The short end of a garment rack's shelf is a shallow truss, and this is the web between its two rims, which are 5 mm steel wires, 399.6 mm long, with their axes 22 mm apart. Clothes hang 148 N on the middle of the upper rim, and the web must pass that load toward the corner collars at both ends, joined to the rims wherever it touches them. The rack is used in dry rooms and has a bright finish; 180,000 webs are needed a year.

One bent wire replaces a row of separate struts, and needs only a weld at each crest. It is 3 mm S355 from coil, chromed with the finished shelf.

The rims leave 22 - 5 = 17 mm between their faces, and the rounded crests just fill it, so they touch for resistance welding. The bends have a 4.5 mm radius at the wire's middle, which is 3 mm inside: one wire diameter, and the same at every bend, so one tool on a CNC bender forms them all.

Crests on each side are 60 mm apart. With straight legs between the bends, that sets a slope of 26.7 degrees. Each half of the truss takes 74 N of shear, so a leg carries 74 / sin 26.7° = 165 N, or 23 MPa.

Five waves give six crests on one side and five on the other. With a short tail at each end the piece is about 320 mm long, which leaves the rims' ends free for welding to the collars.

The part in OpenSCAD (millimetres):

```openscad
// End zigzag.

$fn = 96;

RIM_D = 5;
ZIGZAG_D = 3;
DEBURR = 0.5;  // chamfer on free wire ends
TRUSS_H = 22;
ZIGZAG_PITCH = 60;
ZIGZAG_R = 4.5;
ZIGZAG_TAIL = 11;
END_WAVES = 5;

eps = 0.01;

run = ZIGZAG_PITCH / 2;
rise = TRUSS_H - RIM_D - ZIGZAG_D - 2 * ZIGZAG_R;
slope = atan2(rise, run) + asin(2 * ZIGZAG_R / norm([run, rise]));
peak = run * tan(slope) / 2;
bend_trim = ZIGZAG_R * tan(slope);  // from a corner to the end of its bend

function spread(count, pitch) = [for (i = [0 : count - 1]) (i - (count - 1) / 2) * pitch];

// Corners of a zigzag's centre line in x and z; its rounded crests just reach both rims.
function zigzag_corners(waves) =
    let (xs = spread(2 * waves + 1, run))
    [for (i = [0 : len(xs) - 1]) [xs[i], 0, i % 2 == 1 ? peak : -peak]];

// Rounded corner at the origin, with both legs rising from it.
module bend() {
    rotate([90, 0, 0])
        translate([0, ZIGZAG_R / cos(slope), 0])
            rotate(270 - slope)
                rotate_extrude(angle = 2 * slope)
                    translate([ZIGZAG_R, 0])
                        circle(d = ZIGZAG_D);
}

// Straight wire between the bends of two neighbouring corners.
module leg(angle) {
    rotate([0, 90 - angle, 0])
        translate([0, 0, bend_trim - eps])
            cylinder(d = ZIGZAG_D, h = run / cos(slope) - 2 * bend_trim + 2 * eps);
}

// Free wire end with its chamfer.
module tail() {
    length = ZIGZAG_TAIL - bend_trim + eps;
    rotate([0, 90 - slope, 0])
        translate([0, 0, bend_trim - eps])
            hull() {
                cylinder(d = ZIGZAG_D, h = length - DEBURR);
                cylinder(d = ZIGZAG_D - 2 * DEBURR, h = length);
            }
}

module zigzag(waves) {
    corners = zigzag_corners(waves);
    last = len(corners) - 1;

    union() {
        for (i = [0 : last])
            translate(corners[i])
                rotate([0, i % 2 * 180, 0])
                    bend();

        for (i = [0 : last - 1])
            translate(corners[i])
                leg(i % 2 == 0 ? slope : -slope);

        for (side = [0, 1])
            rotate([0, 0, side * 180])
                translate(corners[last])
                    tail();
    }
}

zigzag(END_WAVES);
```
